A servo's output shaft gets its 2.45 N m through this wheel, driven by a 13-tooth pinion (module 0.4, 20°, shifted +0.4) 11.0 mm away, at 42:13. With heights from the retaining ring under the wheel, the aluminium shaft offers a hexagon 5.44 mm across flats, one corner cut to a seventh flat, up to a 6.7 mm collar at 4.0 mm; the pinion's teeth run from 0.15 to 4.5 mm, and the case wall is 8.88 mm from the axis. A 2.5 × 6 mm slotted spring pin, held 6.0 mm from the axis on the side of the seventh flat, stands 3.1 mm above the wheel and stops it 105 degrees either side of mid-travel, where that flat faces away from the pinion; 200,000 wheels are needed a year, for greased indoor use.

The wheel carries 2.45 / 0.0084 = 292 N at its teeth and 2.45 / 0.006 = 408 N at the stop pin. With 3.85 mm of shared face, the roots see about 470 MPa, so it is case-hardening steel: turned, broached, drilled, hobbed and hardened.

It has 42 teeth with a shift of −0.4. This brings the tips in to 8.64 mm, 0.24 mm from the wall; unshifted, they would have 0.08 mm. The thickness of 4.0 mm fills the space between ring and collar.

The bore is a 5.4 mm hexagon with the same seventh flat, 0.04 mm tight on the shaft. It drives by its form and fits at one angle only, so the pin is always clocked to the shaft.

The pin's hole leaves only 0.5 mm under the tooth roots. The teeth there never mesh, because the stops keep them more than 60 degrees from the pinion.

CAD program (CadQuery, mm):

```python
"""Output wheel."""

from math import acos, cos, pi, radians, sin, tan
import cadquery as cq

LEAD_IN = 0.3


class Gear:
    """Spur teeth of 20 degrees."""

    def __init__(self, module, teeth, shift, thinning):
        self.module = module
        self.teeth = teeth
        self.shift = shift
        self.thinning = thinning

    @property
    def pitch_r(self):
        return self.module * self.teeth / 2

    @property
    def tip_r(self):
        return self.pitch_r + self.module * (1 + self.shift)

    @property
    def root_r(self):
        return self.pitch_r - self.module * (1.25 - self.shift)


PRESSURE_ANGLE, SHIFT = 20, 0.4
WHEEL = (-SHIFT, 0.04)
OUTPUT_WHEEL = Gear(0.4, 42, *WHEEL)
OUTPUT_WHEEL_T = 4.0
EDGE = 0.1
HEX_AF = 5.4
STOP_PIN_D = 2.5
STOP_PIN_R = 6.0


def gear_outline(gear):
    """Involute teeth, the first of them on +x."""
    angle = radians(PRESSURE_ANGLE)
    base_r = gear.pitch_r * cos(angle)
    thickness = gear.module * (pi / 2 + 2 * gear.shift * tan(angle)) - gear.thinning
    involute = lambda a: tan(a) - a
    half = lambda r: thickness / 2 / gear.pitch_r + involute(angle) - involute(acos(min(base_r / r, 1)))
    at = lambda r, a: (r * cos(a), r * sin(a))
    start_r = max(base_r, gear.root_r)
    middle_r = (start_r + gear.tip_r) / 2
    pitch = 2 * pi / gear.teeth
    outline = cq.Workplane("XY").moveTo(*at(gear.root_r, -half(start_r)))
    for middle in (k * pitch for k in range(gear.teeth)):
        if start_r > gear.root_r:
            outline = outline.lineTo(*at(start_r, middle - half(start_r)))
        outline = (
            outline
            .threePointArc(at(middle_r, middle - half(middle_r)), at(gear.tip_r, middle - half(gear.tip_r)))
            .threePointArc(at(gear.tip_r, middle), at(gear.tip_r, middle + half(gear.tip_r)))
            .threePointArc(at(middle_r, middle + half(middle_r)), at(start_r, middle + half(start_r)))
        )
        if start_r > gear.root_r:
            outline = outline.lineTo(*at(gear.root_r, middle + half(start_r)))
        outline = outline.threePointArc(
            at(gear.root_r, middle + pitch / 2), at(gear.root_r, middle + pitch - half(start_r))
        )
    return outline.close()


def keyed_hexagon(across):
    """The corners of a hexagon with a seventh flat toward the stop pin: wheel and shaft go together one way only."""
    corner_r = across / 2 / cos(pi / 6)
    key_y = (corner_r - across / 2) * tan(pi / 3)
    return [(-across / 2, -key_y), *((corner_r * cos(k * pi / 3), corner_r * sin(k * pi / 3)) for k in range(-2, 3)), (-across / 2, key_y)]


result = (
    gear_outline(OUTPUT_WHEEL)
    .extrude(OUTPUT_WHEEL_T)
    .faces(">Z")
    .workplane(origin=(0, 0, OUTPUT_WHEEL_T))
    .cskHole(HEX_AF - 2 * EDGE, HEX_AF + 2 * LEAD_IN, 90)
    .polyline(keyed_hexagon(HEX_AF))
    .close()
    .cutBlind(-OUTPUT_WHEEL_T)
    .pushPoints([(-STOP_PIN_R, 0)])
    .cskHole(STOP_PIN_D, STOP_PIN_D + 2 * EDGE, 90)
)
```
